We need a housing that carries a cabin fan behind an air opening, so that all the fan's air goes out and none circles back. One per machine, 12 a year.

Datum: centre of the opening, on the inner face of its 5 mm panel.
- Opening 270 × 160 mm. The panel is flat round it and curves slightly toward the housing's edges.
- An outside grille is held by four 4.2 mm tapping screws at (±148, ±92). They come through the panel and need this part as their nut; 18 mm of each reaches inside.
- The fan is 120 mm square and 25 thick, with a 116 mm air passage and screws on a 105 mm square. It goes on the cabin side under a 2 mm guard, with 4.2 × 38 tapping screws.
- There are 60 mm of room into the cabin.

The air is warm and dry, and the fan weighs 170 g.

The part is a shallow box between panel and fan. Air has to spread between a round 116 mm passage and a wide opening, so the box holds a chamber 270 × 160 mm and 19 mm deep. The fan sits on a 3 mm floor with a 116 mm hole.

Printing in PA12 powder needs no tool, and lets the rim follow the panel's slight curve and close on it all round. Nylon also holds tapping screws, so no inserts are needed.

Outside it measures 312 × 200 mm. The walls are about 20 mm thick because the grille's screws land in them. Their 3.3 mm pilot holes stop 2 mm short of the cabin side, so no point sticks out.

The fan's screws reach 38 − 25 − 2 = 11 mm into the part, more than the floor's thickness. Four bosses, 11 mm across, stand 13 mm above the floor, with pilot holes 14 mm deep.

The model, in build123d:

```python
"""Fan shroud. Inside the hatch: it takes the grille's screws, carries the fan, and shuts the airway round it.

Drawn in the cabin's coordinates: the centre of the opening, on the panel's inner face, lies at (0, -1009, 873); y points into the cabin, z up.
The hatch is the panel. Its curve is that of the cabin's skin, whose upper half (roof) and lower half (tub) meet at the belt.
"""

import math
from functools import cache
from build123d import *

CABIN_H, CROWN_R = 1350, 120
REACH = (1260, 1232, 1166, 1084, 996, 944, 937, 980, 1080, 1178, 1132, 1048, 1020)
BELLY = (600, 480, 490)
ROOF_FULL, TUB_FULL = (2.0, 2.0, 2.1, 2.3, 2.5, 2.55, 3.0, 4.2, 5.0), (2.3, 3.3, 2.8)
ROOF_LEAN, TUB_LEAN = (0.02, 0.04, 0.07, 0.06, 0), (0.03, 0.07, 0.06, 0.23, 0.02)
DRAFT, CREASE_R = 0.06, 25  # roof and tub lean in from the belt; the hatch rounds that crease off
BELT_FRONT = 575
BELT_REAR = 885
STEP_FRONT = -690
STEP_REAR = -825
WALL = 5
HATCH_HALF = 405
GRILLE_Z = 873
GRILLE_FACE = 9 + REACH[-1]
GRILLE_SCREWS = [(x, GRILLE_Z + z) for x in (-148, 148) for z in (-92, 92)]
HATCH_FLAT, AIRWAY_W, AIRWAY_H = 1014, 270, 160
SHROUD_W = 312
SHROUD_H = 200
SHROUD_T = 3
SHROUD_BACK = GRILLE_FACE - 42
FAN_PITCH = 105
FAN_D = 116
FAN_SCREWS = [(x * FAN_PITCH / 2, y * FAN_PITCH / 2) for x in (-1, 1) for y in (-1, 1)]
GLUE_LINE = 0.12
TAPPING_PILOT = 3.3  # for a 4.2 screw in nylon


def polar(radius, degrees):
    return radius * math.cos(math.radians(degrees)), radius * math.sin(math.radians(degrees))


def outline(corners, radius=0, plane=Plane.XY):
    """A polygon through (x, y) or (x, y, corner radius)."""
    points, ends, edges = [Vector(c[:2]) for c in corners], [], []
    for before, p, after, corner in zip([points[-1], *points], points, [*points[1:], points[0]], corners):
        r, a, b = corner[2] if len(corner) > 2 else radius, (before - p).normalized(), (after - p).normalized()
        half = math.acos(a.dot(b)) / 2
        ends.append((p + a * (r / math.tan(half)), p + b * (r / math.tan(half))))
        if r:
            edges.append(Edge.make_three_point_arc(ends[-1][0], p + (a + b).normalized() * (r / math.sin(half) - r), ends[-1][1]))
    edges += [Edge.make_line(last[1], this[0]) for last, this in zip([ends[-1], *ends], ends) if (last[1] - this[0]).length > 1e-6]
    face = Face(Wire(edges))
    return plane * (face if face.normal_at().Z > 0 else -face)


def both_sides(half):
    """The corners of one side, and their mirror image about x = 0."""
    return [*half, *[(-c[0], *c[1:]) for c in reversed(half)]]


@cache
def harmonics(table):
    n = len(table) - 1
    half = lambda k: 0.5 if k in (0, n) else 1
    return [sum(2 / n * half(j) * half(k) * v * math.cos(j * k * math.pi / n) for k, v in enumerate(table)) for j in range(n + 1)]


def around(table, azimuth):
    """The smooth, symmetric curve through a table that runs from nose (0) to tail (180)."""
    angle = math.radians(azimuth)
    return sum(size * math.cos(j * angle) for j, size in enumerate(harmonics(table)))


def ease(u):
    u = min(max(u, 0), 1)
    return u * u * (3 - 2 * u)


@cache
def meridian(azimuth):
    """Reach at the belt; then for roof and tub: shoulder height, pole height, radius of the flat, fullness, lean."""
    rise = BELT_REAR - BELT_FRONT
    return around(REACH, azimuth), {
        1: (BELT_FRONT + rise * ease((azimuth - 85) / 55), CABIN_H, CROWN_R, around(ROOF_FULL, azimuth), around(ROOF_LEAN, azimuth)),
        -1: (BELT_FRONT + rise * ease((azimuth - 115) / 45), 0, around(BELLY, azimuth), around(TUB_FULL, azimuth), around(TUB_LEAN, azimuth))}


def belt(azimuth, soft=10):
    """Height of the widest line, which steps up at the rear corners."""
    y = meridian(abs(azimuth))[0] * math.cos(math.radians(azimuth))
    step = (math.hypot(y - STEP_FRONT, soft) - math.hypot(y - STEP_REAR, soft)) / (STEP_FRONT - STEP_REAR)
    return (BELT_FRONT + BELT_REAR + (BELT_REAR - BELT_FRONT) * step) / 2


def girth(azimuth, z, half=0, crease=0):
    """Distance of the skin from the cabin's upright axis. half: 1 the roof, -1 the tub, each run on past the belt; crease rounds the belt."""
    reach, halves = meridian(abs(azimuth))
    above = z - belt(azimuth, 10 + (z - (BELT_FRONT + BELT_REAR) / 2) ** 4 / 3e8)
    side = half or (1 if above > 0 else -1)
    shoulder, pole, flat, full, lean = halves[side]
    out = max(side * (z - shoulder), 0)
    fall = DRAFT * (half * above if half else math.hypot(above, crease)) + lean * out * out / (out + 80)
    return flat + (reach - flat - fall) * max(1 - (out / abs(pole - shoulder)) ** full, 0) ** (1 / full)


def pierce(origin, way, crease=0):
    """Where a ray from inside the cabin leaves the skin."""
    (x0, y0, z0), (dx, dy, dz), near, far = tuple(origin), tuple(way), 0, 1600
    for _ in range(26):
        s = (near + far) / 2
        x, y, z = x0 + s * dx, y0 + s * dy, z0 + s * dz
        inside = 0 < z < CABIN_H and math.hypot(x, y) < girth(math.degrees(math.atan2(x, y)), z, 0, crease)
        near, far = (s, far) if inside else (near, s)
    return Vector(origin) + Vector(way) * near


@cache
def trace(centre, across, first, last, count):
    """The skin in the upright plane through centre and across, between two angles: points and their outward normals."""
    hit = lambda angle: pierce(centre, Vector(across) * polar(1, angle)[0] + Vector(0, 0, polar(1, angle)[1]), CREASE_R)
    angles = [first + (last - first) * k / (count - 1) for k in range(count)]
    return [(hit(a), (hit(a + 0.3) - hit(a - 0.3)).normalized().cross(Vector(across).cross(Vector(0, 0, 1)))) for a in angles]


def hatch_line(x, depth):
    return [p - n * depth for p, n in trace((x, -560, 730), (0, -1, 0), -74, 74, 45)]


def steps(first, last, count):
    return [first + (last - first) * k / (count - 1) for k in range(count)]


def panel(line, stations, outer, inner=None):
    """A solid lofted through sections: the wall between two depths, or all that lies under one."""
    def section(at):
        curves = [Edge.make_spline(points, parameters=list(range(len(points)))) for points in [line(at, d) for d in (outer, inner) if d is not None]]
        if inner is None:
            return Wire([curves[0], Edge.make_line(curves[0] @ 1, curves[0] @ 0)])
        return Wire([curves[0], Edge.make_line(curves[0] @ 1, curves[1] @ 1), curves[1], Edge.make_line(curves[1] @ 0, curves[0] @ 0)])
    return Solid.make_loft([section(at) for at in stations])


def hatch_body(depth):
    return panel(hatch_line, steps(-HATCH_HALF - 60, HATCH_HALF + 60, 15), depth)


def vent_outline():
    return outline(both_sides([(AIRWAY_W / 2, GRILLE_Z - AIRWAY_H / 2), (AIRWAY_W / 2, GRILLE_Z + AIRWAY_H / 2)]), 10)


def flattened_hatch(depth):
    """All that lies depth under the hatch, which is flat behind the grille."""
    return hatch_body(depth).split(Plane.XZ.offset(HATCH_FLAT - depth), Keep.BOTTOM)


back = Plane.XZ.offset(SHROUD_BACK)
with BuildPart() as shroud:
    with BuildSketch(back), Locations((0, GRILLE_Z)):
        RectangleRounded(SHROUD_W, SHROUD_H, 8)
        Circle(FAN_D / 2, mode=Mode.SUBTRACT)
    extrude(amount=40)
    add(flattened_hatch(WALL + GLUE_LINE), mode=Mode.INTERSECT)
    extrude(back.offset(SHROUD_T) * vent_outline(), amount=40, mode=Mode.SUBTRACT)
    with BuildSketch(back), Locations((0, GRILLE_Z)), Locations(*FAN_SCREWS):
        Circle(5.5)
    extrude(amount=16)
    with Locations(back), Locations((0, GRILLE_Z)), Locations(*FAN_SCREWS):
        Hole(TAPPING_PILOT / 2, 14)
    with BuildSketch(back.offset(2)), Locations(*GRILLE_SCREWS):
        Circle(TAPPING_PILOT / 2)
    extrude(amount=40, mode=Mode.SUBTRACT)

result = shroud.part
```
